On the back of a small toy aircraft, a soft foam body has to be clamped down onto a rigid frame. This part does the clamping from above and stays in view.

Datum: floor z = 0, y toward the nose, x = 0 on the centre line; mm.
- Two frame posts, 3.2 across, end at z = 29.63 (y = 21) and z = 27.79 (y = −14). Each takes a 1.4 × 5 self-tapping screw with a head 2.7 across and 1.16 high.
- The foam has a bed 6.4 × 43.9, centred on y = 3.3 at z = 30.1, rising 3° toward the nose. Round each post is a 5.2 opening.
- Press the foam down by about 0.3, and no further however hard the screw is driven.
- Screw heads must not stand proud.
- Yearly need: 200,000.

The screws must pull against the posts, with the foam squeezed by a set amount. A stiff ABS injection moulding does this: 43.5 × 6 mm and 1.2 mm thick, sloped by 3° to follow the bed.

Under each screw a 5 mm boss reaches down to its post. Once it lands there, tightening adds no more pressure on the foam, and the strip's underside lies 0.3 mm below the free bed.

Each screw bears on a 1 mm floor, so 4 mm of its 5 mm length goes into the post. The floor lies 1.3 mm below the top face, and the 1.16 mm head disappears in a 3.1 mm counterbore. Bosses and counterbores stand upright although the strip slopes, so the mould opens straight and the screws drive vertically. A 0.25 mm chamfer breaks the visible edges.

The model, in build123d:

```python
"""Spine strip."""

import math
from build123d import *

WALL = 1
LOW = (Align.CENTER, Align.CENTER, Align.MIN)
CLEAR_D = 1.6
SPINE_W, SPINE_L, SPINE_T, SPINE_Y = 6, 43.5, 1.2, 3.3
SPINE_Z, SPINE_SLOPE = 29.8, 3  # underside at its middle; it rises toward the nose
SPINE_SCREWS = (21, -14)
SPINE_BORE_D, SPINE_BORE_H, SPINE_BOSS_D = 3.1, 1.3, 5  # bosses under the strip
SPINE_PLANE = Plane(Location((0, SPINE_Y, SPINE_Z), (SPINE_SLOPE, 0, 0)))


def spine_seat(y):
    """Height of the face that a spine screw's head bears on."""
    return SPINE_Z + (y - SPINE_Y) * math.tan(math.radians(SPINE_SLOPE)) + SPINE_T - SPINE_BORE_H


with BuildPart() as strip:
    with BuildSketch(Plane.XY.offset(SPINE_Z - 3)), Locations((0, SPINE_Y)):
        RectangleRounded(SPINE_W, SPINE_L, 0.6)
    extrude(amount=8)
    split(bisect_by=SPINE_PLANE, keep=Keep.TOP)
    split(bisect_by=SPINE_PLANE.offset(SPINE_T), keep=Keep.BOTTOM)
    chamfer(strip.faces().sort_by(Axis.Z)[-1].edges(), 0.25)
    for y in SPINE_SCREWS:
        with Locations((0, y, spine_seat(y) - WALL)):
            Cylinder(SPINE_BOSS_D / 2, WALL + 0.7, align=LOW)
            Cylinder(CLEAR_D / 2, WALL, align=LOW, mode=Mode.SUBTRACT)
        with Locations((0, y, spine_seat(y))):
            Cylinder(SPINE_BORE_D / 2, 2 * SPINE_BORE_H, align=LOW, mode=Mode.SUBTRACT)

result = strip.part
```
